On each of the two pinion shafts in a robot's wrist, an M8 nut clamps a gear wheel and a pair of taper roller bearings in one stack, and this piece passes the nut's force from wheel to bearing. That force must exceed the gears' thrust on the shaft, up to about 5.3 kN, or the stack opens. The wheel's hub, 15.5 mm across, ends 10.25 mm from the bearing's inner ring, whose face runs from 15 to 20.2 mm; the shaft is 9 mm thick between them and steps up to 15 mm only 0.25 mm inside the ring. A fixed plate with a 22 mm bore surrounds the gap, everything turns in grease, and 6,000 pieces a year are needed.

Length decides whether the bearing is clamped at all. At 10.25 mm the spacer stops on the inner ring, 0.25 mm short of the shaft's step, so the nut's force goes through the ring and not into the shaft.

The outside is 20 mm: wide enough to cover the ring's face, just inside its 20.2 mm rim, and 1 mm clear of the fixed plate all round. The bore of 9.1 mm slides over the 9 mm shaft.

The smallest contact is on the wheel's hub, some 82 mm² inside the chamfers and without the keyway. All the force on it comes through the nut, and even 18 kN, the proof load of the strongest thin M8 nut, makes about 220 MPa. Plain C45 yields at about 300 MPa and bears that without hardening. It is turned in two chuckings, with 0.5 mm chamfers on all edges.

The part in FreeCAD (millimetres):

```python
"""Inner spacer. z runs along the shaft, counted from the level of the elbow's axis: the wheel's hub ends at 715, the bearing's ring begins at 725.25."""

import FreeCAD as App
import Part
from FreeCAD import Vector

LEAD_IN = 0.5
SHIM = 0.5
FOREARM_END = 686
WHEEL_L = 14
WHEEL_AHEAD = 15
SPUR_FLOOR = 724
CONE_SETBACK = 0.75
PAIR_REAR = SPUR_FLOOR + SHIM


def make_inner_spacer():
    start = FOREARM_END + WHEEL_AHEAD + WHEEL_L
    end = PAIR_REAR + CONE_SETBACK
    outside = 20 / 2
    inside = 9.1 / 2

    # the line (r, z) of the bore and the turned outside, with a lead-in on each free edge
    points = [
        (inside + LEAD_IN, start),
        (inside, start + LEAD_IN),
        (inside, end - LEAD_IN),
        (inside + LEAD_IN, end),
        (outside - LEAD_IN, end),
        (outside, end - LEAD_IN),
        (outside, start + LEAD_IN),
        (outside - LEAD_IN, start),
    ]
    outline = Part.makePolygon([Vector(r, 0, z) for r, z in points + points[:1]])
    return Part.Face(outline).revolve(Vector(0, 0, 0), Vector(0, 0, 1), 360)


result = make_inner_spacer()
Part.show(result)
```
